A pneumatic slit valve stays shut without air because a spring-loaded pin slides through its cylinder's side wall and catches the piston; we need the part that closes the pin's 16 mm chamber, backs its spring and stops its outward stroke. From the chamber's axis at the cylinder's flat side, two M4 threads, 9 mm deep, lie 12.5 mm to left and right, and a side plate overhangs 15 mm above; the pin's 15.9 mm head must stop level with the flat side, and its 9 mm spring needs a seat 10.5 mm outside it. Air at 0.6 MPa drives the head against the part with 201 mm² x 0.6 = 121 N, up to 750,000 times at below 50 °C, any air that leaks past the head must escape, and a fitter must be able to reach the pin's central M3 thread with a screw; we build 300 valves a year.

The part has to stop a pin, seat a spring and let air out, all under 121 N. That is light work for 6061-T6, and at 300 a year I mill it from bar.

The block is 36 x 16.5 x 12.5 mm. Its height just covers the 15.9 mm head, and its width takes the two screws with 1.5 mm of metal outside their counterbores. The flat ring around the spring pocket stops the head: 121 N on about 128 mm² is 0.9 MPa.

The pocket is 9.5 mm wide, which leaves the 9 mm spring free, and 10.5 mm deep to put its seat where the brief asks. That leaves a 2 mm roof. A 3.4 mm hole through the roof vents the chamber and also passes the M3 screw that draws the pin back by hand.

Counterbores 4.2 mm deep sink the M4 heads. With 8.3 mm left under them, 16 mm screws reach 7.7 mm into the cylinder's threads.

The part in OpenSCAD (millimetres):

```openscad
// Lock cap. Its inner face lies on z = 0.

$fn = 96;
eps = 0.01;

CLEAR_3 = 3.4;
CLEAR_4 = 4.5;
COUNTERBORE_4 = 8;
LOCK_CAP_T = 12.5;
LOCK_CAP_H = 16.5;
LOCK_CAP_CHAMFER = 0.5;
LOCK_CAP_W = 36;
LOCK_SCREWS = [-12.5, 12.5];
LOCK_SINK = 4.2;
LOCK_POCKET_D = 9.5;
CAP_POCKET = 10.5;

module rod(d, z0, z1) {
    translate([0, 0, z0])
        cylinder(d = d, h = z1 - z0);
}

// a block, centred in x and y, with its upright edges chamfered
module chamfered_block(w, h, t, c) {
    linear_extrude(t)
        hull() {
            square([w - 2 * c, h], center = true);
            square([w, h - 2 * c], center = true);
        }
}

difference() {
    chamfered_block(LOCK_CAP_W, LOCK_CAP_H, LOCK_CAP_T, LOCK_CAP_CHAMFER);
    rod(LOCK_POCKET_D, -eps, CAP_POCKET);
    rod(CLEAR_3, -eps, LOCK_CAP_T + eps);  // the vent; an M3 screw through it draws the pin back by hand
    for (x = LOCK_SCREWS)
        translate([x, 0, 0]) {
            rod(CLEAR_4, -eps, LOCK_CAP_T + eps);
            rod(COUNTERBORE_4, LOCK_CAP_T - LOCK_SINK, LOCK_CAP_T + eps);
        }
}
```
